Sits between a two-plunger pump head and its drive, and rinses the plungers behind their high-pressure seals. 50 a year.
- Datum: head's joint face y = 0; drive housing's face y = 18. Plunger axes x = ±13.5, z = 0.
- Plungers: 6.35 mm. Head: recesses of 16 mm, 2 deep, on the same axes. Housing: bores of 22 mm.
- Each high-pressure seal leans on a PEEK ring (11 x 6.45 x 4) in this part. At 30 MPa it pushes back with 1,900 N.
- A second seal, 11 x 4, closes each chamber toward the drive. An 18 x 7 x 1.5 washer holds it in, under an 18 mm return spring.
- Head screws: M5 at x = ±27, z = ±16. Housing also has M4 threads at x = 0, z = ±16, to hold the part when the head is off.
- Rinse barbs: M5, 9 long, above and below each plunger.
- It must come out forwards through a 77 x 55 opening, barbs fitted.
- Liquids: water, salts, methanol, acetonitrile.

Salt solution and 1,900 N per seal call for 316. The load falls on the shoulder behind each PEEK ring, from 11 down to 6.8 mm: 1,900 / 59 mm² = 32 MPa.

The body is 68 x 46 x 18 mm, milled. Alignment comes from spigots: 16 mm ones enter the head, 22 mm ones the housing, 8 mm deep. Seats, chamber and spigots share each plunger's axis. The rear spigot ends in a cup for the washer and the spring, with the second seal's seat below.

An 8 mm chamber round the plunger gives the rinse its way between a 3 mm hole below and one above. The barbs stand in 12 mm pockets 9 mm deep. They end flush, and the block passes the opening with 4.5 mm all round.

Two M4 screws in sunk heads hold the block against the springs while the head is away.

The model, in OpenSCAD:

```openscad
// Single wash block. Here the head's joint face is y = 20 and the drive housing's y = 38: each y is 20 more than in the brief.

$fn = 96;
eps = 0.01;

PITCH_5 = 0.8;
CLEAR_4 = 4.5;
CLEAR_5 = 5.5;
LEAD_IN = 0.4;

HEAD_Y = [-16, 20];
SPACING = 27;
HEAD_SIZE = [68, 46];
HEAD_BORES = [-SPACING / 2, SPACING / 2];
HEAD_SCREWS = [for (x = [-27, 27], z = [-16, 16]) [x, z]];
SEAL_D = 11;
SEAL_L = 4;
CRANKCASE_Y = [38, 152];
PISTON_BUSH = [22, 15];
SPRING_D = 18;
HEAD_PILOT = 16;
HEAD_PILOT_L = 2;
WASH_PILOT_L = 8;
SPRING_CUP = 3;
WASH_SCREWS = [[0, -16], [0, 16]];
WASH_SCREW_Y = 28;  // they catch five turns before the springs press
WASH_PORT_Y = 30;
BARB_L = 9;  // the barbs are sunk flush, so that a wash block comes out through the panel's window

w = HEAD_SIZE[0];
h = HEAD_SIZE[1];
y = [HEAD_Y[1], CRANKCASE_Y[0]];
nose = y[0] - HEAD_PILOT_L + 0.1;
shoulder = y[0] - HEAD_PILOT_L + SEAL_L;
tail = y[1] + WASH_PILOT_L;
cup = tail - SPRING_CUP;
seat = h / 2 - BARB_L;

// A cylinder along y, from one level to another, at [x, z]
module rod(d, from, to, at = [0, 0])
    translate([at[0], from, at[1]])
        rotate([-90, 0, 0])
            cylinder(d = d, h = to - from);

// Piston passage along y, with a seal seat at each end and the spring's cup
module bore() {
    seal_r = SEAL_D / 2;
    spring_r = (SPRING_D + 0.5) / 2;
    rotate([-90, 0, 0])
        rotate_extrude()
            polygon([
                [0, nose - eps],
                [seal_r + LEAD_IN, nose - eps],
                [seal_r + LEAD_IN, nose],
                [seal_r, nose + LEAD_IN],
                [seal_r, shoulder],
                [6.8 / 2, shoulder],
                [6.8 / 2, shoulder + 4],
                [8 / 2, shoulder + 4],
                [8 / 2, cup - SEAL_L],
                [seal_r, cup - SEAL_L],
                [seal_r, cup - LEAD_IN],
                [seal_r + LEAD_IN, cup],
                [spring_r, cup],
                [spring_r, tail + eps],
                [0, tail + eps]
            ]);
}

// Wash port along z: barb recess, M5 thread with its core drilled on, and passage into the bore
module port() {
    core = 5 - PITCH_5;
    thread_end = seat - 5.5;
    core_end = thread_end - 3 * PITCH_5;
    rotate_extrude()
        polygon([
            [0, 2],
            [3 / 2, 2],
            [3 / 2, core_end - 0.18 * (core - 3)],
            [core / 2, core_end],
            [core / 2, thread_end],
            [5 / 2, thread_end],
            [5 / 2, seat],
            [12 / 2, seat],
            [12 / 2, h / 2 + eps],
            [0, h / 2 + eps]
        ]);
}

difference() {
    union() {
        translate([-w / 2, y[0], -h / 2])
            cube([w, y[1] - y[0], h]);
        for (x = HEAD_BORES) {
            rod(HEAD_PILOT - 0.04, nose, y[0] + 1, [x, 0]);
            rod(PISTON_BUSH[0] - 0.04, y[1] - 1, tail, [x, 0]);
        }
    }

    for (x = HEAD_BORES) {
        translate([x, 0, 0])
            bore();
        for (turn = [0, 180])
            translate([x, WASH_PORT_Y, 0])
                rotate([0, turn, 0])
                    port();
    }

    for (s = HEAD_SCREWS)
        rod(CLEAR_5, y[0] - eps, y[1] + eps, s);

    for (s = WASH_SCREWS) {
        rod(8, y[0] - eps, WASH_SCREW_Y, s);
        rod(CLEAR_4, y[0] - eps, y[1] + eps, s);
    }
}
```
